Weld spatter and dust must not fall into the slot in a clamp's head, where two switches and their cables lie. The slot is 16 mm wide and starts with a round end at x -9.5, measured from the clamp's shaft; from x 65.5 on, a plastic flange lies over it, and this piece hangs from that flange on two posts for 2.2 mm tapping screws at x 68.5 and 75, both at y 5.2, while a cable sleeve of 7.6 x 5 mm comes down at x 74.1, y -0.9. The same screws hold the steel rail that carries the switches; it lies under the cover, and its front end rests on a ledge, 2 mm wide, at the slot's front end. Flange and cover slide together 0.5 mm either way when the switches are set; 1,500 a year.

Spatter would melt into plastic, so the cover is 1 mm steel sheet, DC01, laser cut flat and blackened.

It follows the slot. At 15.5 wide it leaves 0.25 mm on each side, small enough to stop spatter and still free to slide. The front end is round like the slot's and starts at x -8.8, so 0.2 mm remains when the flange is set fully forward. Set fully back, it leaves 1.2 mm, but the ledge under that gap catches the spatter. The rear end runs to x 80, well under the flange, and holds both screws.

Left open, the gap would let in dust: whatever is finer than 0.25 mm falls through at the sides. So once the switches are set, it is closed along both sides and round the front end, up to the flange, with a bead of elastic, silicone-free sealant, a paste that doesn't run down into the slot. At the flange the bead also runs round the rib that stands on the cover under the flange's front edge, for the rib leaves a slit of up to 0.3 mm at each wall of the slot. The bead is wiped flush with the cover: from x 25 to 65 the head's upper mounting face lies only 0.5 mm higher. Blackened steel comes oiled, so the cover is degreased before it is fitted, or the bead wouldn't stick. The bead must be cut before the switches can be set again, and laid anew afterwards, as also where spatter has burnt it.

The screw holes are 2.4 mm. The window for the cable sleeve is 8 x 5.4 with 2 mm corners, 0.2 mm larger all round; the sleeve passes through it, so the cables never touch the cut edge.

CAD program (CadQuery, mm):

```python
"""Slot cover."""

import cadquery as cq

CLEAR = {2.2: 2.4, 2.5: 2.9, 3: 3.4, 5: 5.5, 6: 6.6}
SLOT_FROM = -9.5
CARTRIDGE_X = 78
FLANGE_SET = 0.5  # flange and cover slide so far either way when the switches are set
RAIL_SCREWS = [(-9.5, 5.2), (-3, 5.2)]
WIRE_WAY = (-3.9, -0.9)
WIRE_WAY_SIZE = (5.2, 2.6)
SLEEVE_WALL = 1.2
SHEET = 1
COVER_W, COVER_FROM, COVER_TO = 15.5, SLOT_FROM + FLANGE_SET + 0.2, 80  # the gap to the slot is sealed once the switches are set

COVER = (
    cq.Sketch()
    .push([((COVER_FROM + COVER_TO) / 2, 0)])
    .rect(COVER_TO - COVER_FROM, COVER_W)
    .reset()
    .vertices("<X")
    .fillet(COVER_W / 2 - 0.01)
    .reset()
    .vertices(">X")
    .fillet(1)
    .reset()
)
COVER_SCREWS = [(CARTRIDGE_X + x, y) for x, y in RAIL_SCREWS]
CABLE_WINDOW = [v + 2 * SLEEVE_WALL + 0.4 for v in WIRE_WAY_SIZE]


def fixing_holes():
    """What slot cover and rail share: two screw holes and the way for the switches' cables."""
    screws = cq.Workplane("XY").pushPoints(COVER_SCREWS).circle(CLEAR[2.2] / 2).extrude(SHEET)
    window = (
        cq.Workplane("XY", origin=(CARTRIDGE_X + WIRE_WAY[0], WIRE_WAY[1], 0))
        .rect(*CABLE_WINDOW)
        .extrude(SHEET)
        .edges("|Z")
        .fillet(2)
    )
    return screws.union(window)


cover = cq.Workplane("XY").placeSketch(COVER).extrude(SHEET).cut(fixing_holes())

result = cover
```
